This part passes a robot shoulder's torque from its gear to the next link. The datum is the gear's output face; distances count toward the link.
- Gear: Ø135 outside, with 16 M6 threads on Ø122, 20 deep, and an O-ring in its face. The joint's housing, which turns against this part, ends 5 behind that face.
- The gear's turning Ø65 nose reaches 5.5 past the face. A 65 x 80 x 6 lip seal runs on it and sits in this part.
- Link: a Ø162 socket with its floor at 12. 24 radial M5 x 16 screws at 4 reach 9.1 inside Ø162, and a Ø5 pin at the same level, midway between two of them, reaches 6 inside and clocks it. A 1 mm O-ring lies in the floor's corner. Beyond the floor Ø154 is free.
- A cable tube, Ø41 at its end, is bonded in the middle on the gear's axis.
- Peak 841 N·m, as torque or tilt; 1000 a year.

Sixteen gear screws share the peak torque: 841 / (16 × 0.061) = 862 N each, carried by friction. That needs high preload under small heads, and the radial screws need strong threads, so I turn the flange from 7075-T6.

It is a disc with a rim. The rim reaches 4.4 over the gear's outside as a pilot and stops 0.6 short of the housing. The web is 12 thick. Heads sunk 6.4 leave 5.6 under them, so M6 x 16 screws engage 10.4. The radial holes are blind and end 1.4 outside the head pockets, which keeps the two sets apart.

A Ø80 pocket 6.5 deep holds the seal and clears the gear's nose by 1. A small hub lengthens the tube's glued seat to 11.5. The front corner has a 1.4 chamfer to squeeze the link's O-ring.

The part in build123d (millimetres):

```python
"""Shoulder output flange. The gear's output face is at z = -101, and the link lies toward -z, with its socket's floor at z = -113."""

import math
from functools import cache
from build123d import *

class Sizes:
    def __init__(self, **sizes):
        self.__dict__.update(sizes)


LEAD_IN = 0.5
PILOT = 0.01
PITCH = {2: 0.4, 2.5: 0.45, 3: 0.5, 4: 0.7, 5: 0.8, 6: 1, 8: 1, 12: 1, 20: 1.5}  # fine from M8
CLEARANCE = {2: 2.4, 2.5: 2.9, 3: 3.4, 4: 4.5, 5: 5.5, 6: 6.6}
COUNTERBORE = {2.5: 5, 3: 6, 4: 7.5, 5: 9.5, 6: 11}
SEAM_GAP = 0.6
HEAD_SINK = 0.1
SPIGOT_PLAY = 0.05
SEAM_CHAMFER = 1.4
SHOULDER_SEAM = Sizes(name="Shoulder", r=90, band=15, seat=88, bore=81, room=77, floor=-2, play=SPIGOT_PLAY, screw=(5, 16), count=24, level=6, pin=(5, 12), pin_out=6)
BOARD_T = 1.6
LARGE_BOARD = dict(flat=53.5, pillars=39, pillar=12, motor=("Motor plug 60 A", 52, -9.5), power=("Power plug 60 A", 47.5, 18), data=(42, 34.5), thermistor=(50, -25))
ARM_BOARD = Sizes(name="Arm drive board", r=62, hole=17, fed="tube", tube_power="Power plug 60 A", tube_plugs=24, rim_plugs=59, **LARGE_BOARD)
SPLINE_SCREWS = 16
BELL_PILOT = 2
RING = Sizes(rim=3, h=7, hub=4, screw=(2.5, 4), level=5, flat=0.5, angle=225)
GUARD = Sizes(wall=1.3, flange=1.5, barb=0.6, key=1.2, collar=3.5, collar_wall=1, bead=0.7)


class Joint(Sizes):
    """One size of joint; the levels of its stack follow from the sizes of its parts."""

    def __init__(j, **sizes):
        super().__init__(**sizes)
        j.shoulder = j.front - j.seam.band  # of the socket that the output flange sits in
        j.spline_face = j.gear_seat - j.gear_l
        j.bulkhead = j.gear_seat + j.bulkhead_t
        j.bearing_seat = j.bulkhead - j.bearing_w
        j.stack = j.bulkhead + 2 + j.winding_l
        j.stack_end = j.stack + j.stack_l
        j.sleeve_end = j.stack_end + j.winding_l + j.lead_room
        j.plate_pilot = j.sleeve_end - 3
        j.brake = j.sleeve_end + j.plate_t
        j.disc = j.brake + j.brake_l - 5.1
        j.bell_foot = j.brake - BELL_PILOT
        j.bell_bore = j.brake_r + 0.5
        j.motor_ring = j.brake + j.brake_l + 1
        j.encoder_plate = j.motor_ring + RING.h + 1
        j.bell_top = j.encoder_plate + j.bell_t
        j.output_ring = j.bell_top + 0.5
        j.tube_end = j.output_ring + RING.h
        j.motor_ring_bore, j.output_ring_bore = j.square / 2 - 1, j.tube_bearing_r[0] - 0.5
        j.board_z = j.bell_top + j.board.pillar
        j.collar = -j.guard_depth - j.guard_floor  # of the wire guard, from the board's underside
        j.guard_end = j.collar - GUARD.collar - GUARD.bead
        j.cap_seat = j.board_z + BOARD_T + j.cap_pillar
        j.flange_floor = j.spline_face - j.front_seal[2] - 0.5
        j.cam_nose = j.flange_floor + 1
        j.cam_screw_seat = j.cam_nose + j.cam_screw[0] + 0.3
        j.shaft_nose = j.cam_screw_seat + j.cam_web
        j.flange_face = j.shoulder + j.seam.floor
        j.flange_hub = j.flange_face - j.hub_l


SHOULDER = Joint(
    name="Shoulder", seam=SHOULDER_SEAM, branch=SHOULDER_SEAM, board=ARM_BOARD,
    front=-96, neck=104.5, top=147, belly=93, crown=85, edge=10, blend=(95, 110), rim=76, slant=23,
    dish=57, dish_slope=5, dish_depth=4, housing_finish="#a8a9ab paint", cap_finish="#ececec plastic",
    wall=6, cap_wall=3, hub_l=6, bulkhead_t=21, sleeve_r=66, notch=16, notch_y=-9.5, lead_room=8, plate_t=11, plate_circle=62, plate_screw=(4, 20),
    gear=40, ratio=160, gear_seat=-48, gear_l=53, gear_r=85, gear_t=29, gear_circle=79, gear_screw=(6, 40), gear_grams=5100,
    spline_r=67.5, spline_l=22, spline_circle=61, spline_screw=(6, 16), spline_sink=6.4, cam_l=18, cam_web=5.5, cam_circle=25.5, cam_screw=(4, 12),
    o_rings=((142, 2), (105, 2)), seal=(58, 75, 8), front_seal=(65, 80, 6), bearing_r=(30, 39), bearing_w=10, bearing_kn=11.4, bearing_grams=104,
    motor_r=57.5, stack_l=50, winding_l=6.5, winding_r=54.7, air_gap_r=43.5, rotor_bore=36, slots=24, poles=28, motor_nm=6, rpm=3600, amps=60, motor_grams=(1120, 345, 685),
    shaft_bore=22, square=52, tube_r=21, tube_bore=17, brake_r=52, brake_l=23, brake_circle=46.5, brake_screw=(4, 30), brake_nm=8, brake_amps=0.35, brake_grams=850,
    bell_t=8, bell_screw=(4, 50), window=43, tube_bearing_r=(20, 25), tube_bearing_w=6, tube_bearing_kn=2.5, tube_bearing_grams=23,
    ring_r=32, guard_depth=13, guard_floor=3, wave=100, cap_pillar=20, riser=74, phase_d=3.6, wire_d=4.5, rated=586, peak=841, speed=120)
DOWN = (Align.CENTER, Align.CENTER, Align.MAX)
FLIP = Rot(180, 0, 0)


def evenly(count, start=0):
    return [start + 360 * k / count for k in range(count)]


def on_circle(radius, z, angles):
    return [Rot(0, 0, a) * Pos(radius, 0, z) for a in angles]


def radially(radius, z, angles):
    """Places whose z points away from the axis."""
    return [place * Rot(0, 90, 0) for place in on_circle(radius, z, angles)]


def chamfered(points):
    """Corners (r, z); a third number breaks that corner."""
    out = []
    for k, (r, z, *size) in enumerate(points):
        if not size:
            out.append((r, z))
            continue
        for other in (points[k - 1], points[(k + 1) % len(points)]):
            f = size[0] / math.dist((r, z), other[:2])
            out.append((r + f * (other[0] - r), z + f * (other[1] - z)))
    return out


def section(points):
    with BuildSketch(Plane.XZ) as sketch:
        Polygon(*chamfered(points), align=None)
    return sketch.sketch


def thread_depths(d, engaged):
    """Depth of the thread and of its core hole, for a screw that goes in so far."""
    return round(engaged + 2 * PITCH[d], 1), round(engaged + 5 * PITCH[d], 1)


def drill(places, d, depth):
    with Locations(*places):
        Cylinder(d / 2, depth, align=DOWN, mode=Mode.SUBTRACT)


def tap(places, d, engaged):
    thread, core = thread_depths(d, engaged)
    drill(places, d, thread)
    drill(places, d - PITCH[d], core)


def counterbore(places, d, depth, through):
    drill(places, COUNTERBORE[d], depth)
    drill(places, CLEARANCE[d], through)


def seam_screws(seam, radius):
    return radially(radius, seam.level, evenly(seam.count, 180 / seam.count))


def seam_pin(seam, radius):
    return radially(radius, seam.level, [0])


def seam_engaged(seam):
    return seam.screw[1] - (seam.seat - HEAD_SINK - seam.bore)


def spigot_r(seam):
    return seam.bore - seam.play


def pin_hole_depth(seam):
    return seam.pin[1] - seam.pin_out


def flange_profile(j):
    """Outside from the hub to the rim, then inside back to the hub."""
    rim, bore = j.front - SEAM_GAP, j.tube_r - 0.5
    hub, seal = bore + 3.5, j.front_seal[1] / 2
    outside = [(hub, j.flange_hub, LEAD_IN), (hub, j.flange_face), (spigot_r(j.seam), j.flange_face, SEAM_CHAMFER), (spigot_r(j.seam), rim, 0.3)]
    inside = [(j.spline_r + PILOT, rim, LEAD_IN), (j.spline_r + PILOT, j.spline_face), (seal, j.spline_face, LEAD_IN), (seal, j.flange_floor), (bore, j.flange_floor, 0.3), (bore, j.flange_hub)]
    return outside, inside


def spline_screws(j, z):
    return [place * FLIP for place in on_circle(j.spline_circle, z, evenly(SPLINE_SCREWS, 180 / SPLINE_SCREWS + 180 / j.seam.count))]  # between the seam's screws


def spline_screw_seat(j):
    return j.flange_face + j.spline_sink


@cache
def make_output_flange(j):
    seam, shoulder = j.seam, Pos(0, 0, j.shoulder)
    with BuildPart() as flange:
        revolve(section(sum(flange_profile(j), [])), Axis.Z)
        counterbore(spline_screws(j, j.flange_face), j.spline_screw[0], spline_screw_seat(j) - j.flange_face, j.spline_face - j.flange_face)
        tap([shoulder * place for place in seam_screws(seam, seam.bore)], seam.screw[0], seam_engaged(seam))
        drill([shoulder * place for place in seam_pin(seam, seam.bore)], seam.pin[0], pin_hole_depth(seam))
    return flange.part


result = make_output_flange(SHOULDER)
```
